Each stator slot of a 220 V servo motor needs insulation between its bare steel and the enamelled coils, which are needle-wound in place.

- The slot is symmetrical about a radius from the motor's axis. Its corners, as (distance along that radius, half-width), are: mouth edge (23.13, 1.0), shoulder (22.54, 3.19), bottom corner (32.39, 5.83), middle of the floor (33.96, 0). Corners are rounded by 0.5 mm.
- The steel stack is 40 mm long, with square edges at both ends. On each end lies a moulded insulator, flush with the slot's flanks and floor. The wire turns round each tooth over the insulator's rounded saddle, 1.5 mm high.
- The winding needle enters through the mouth, and the slot should lose as little copper room as possible.
- The finished winding is potted in epoxy. Expect 122 °C in the copper.
- Twelve slots a motor, 240,000 liners a year.

Insulation that follows the slot wall can be thin and needs no moulding tool. I cut it from 0.25 mm PET film on a steel-rule die and fold it hot over a form. For 122 °C the film is bought as a class F laminate.

Five folds give it the slot's shape: one at each shoulder, one at each bottom corner and one in the middle of the floor. The outer fold radius is 0.55 mm, to lie in the 0.5 mm corners.

The liner is 41 mm long, so it stands 0.5 mm past the steel at each end. That covers the steel's sharp edge and its joint with the end insulator; the wire turns 1 mm further out, over the saddle. Its lips wrap under the shoulders and stop 2.6 mm apart. That is 0.3 mm back from the steel on each side, so the needle does not catch the film. The strip of steel left bare at the mouth depends on the potting.

The part in build123d (millimetres):

```python
"""Slot liner."""

from math import cos, radians, sin
from build123d import *

SLOTS = 12
TOOTH_W = 5.5
TOOTH_TIP = 22.6
TOOTH_ROOT = 32.8
SLOT_MOUTH = 2
LINER_T, LINER_L, LINER_BEND, LINER_MOUTH = 0.25, 41, 0.3, 2.6
HALF_SLOT = 180 / SLOTS


def slot_corners(inset=0, mouth=SLOT_MOUTH):
    """A slot on +x, from one side of its mouth round to the other, inset from the iron by so much."""
    s, c = sin(radians(HALF_SLOT)), cos(radians(HALF_SLOT))
    tip, root, flank = TOOTH_TIP + inset, TOOTH_ROOT - inset, TOOTH_W / 2 + inset
    side = [(u * c + v * s, u * s - v * c) for u, v in ((tip, (tip * s - mouth / 2) / c), (tip, flank), (root, flank))]
    return side + [(root / c, 0)] + [(x, -y) for x, y in side[::-1]]


with BuildPart() as liner:
    with BuildSketch() as fold:
        outside, inside = slot_corners(0, LINER_MOUTH), slot_corners(LINER_T, LINER_MOUTH + 2 * LINER_T * sin(radians(HALF_SLOT)))
        Polygon(*(outside + inside[::-1])[::-1], align=None)
        for corners, radius in ((inside, LINER_BEND), (outside, LINER_BEND + LINER_T)):
            fillet([v for v in fold.vertices() if any((Vector(v) - Vector(c)).length < 0.01 for c in corners[1:-1])], radius)
    extrude(amount=LINER_L)

result = liner.part
```
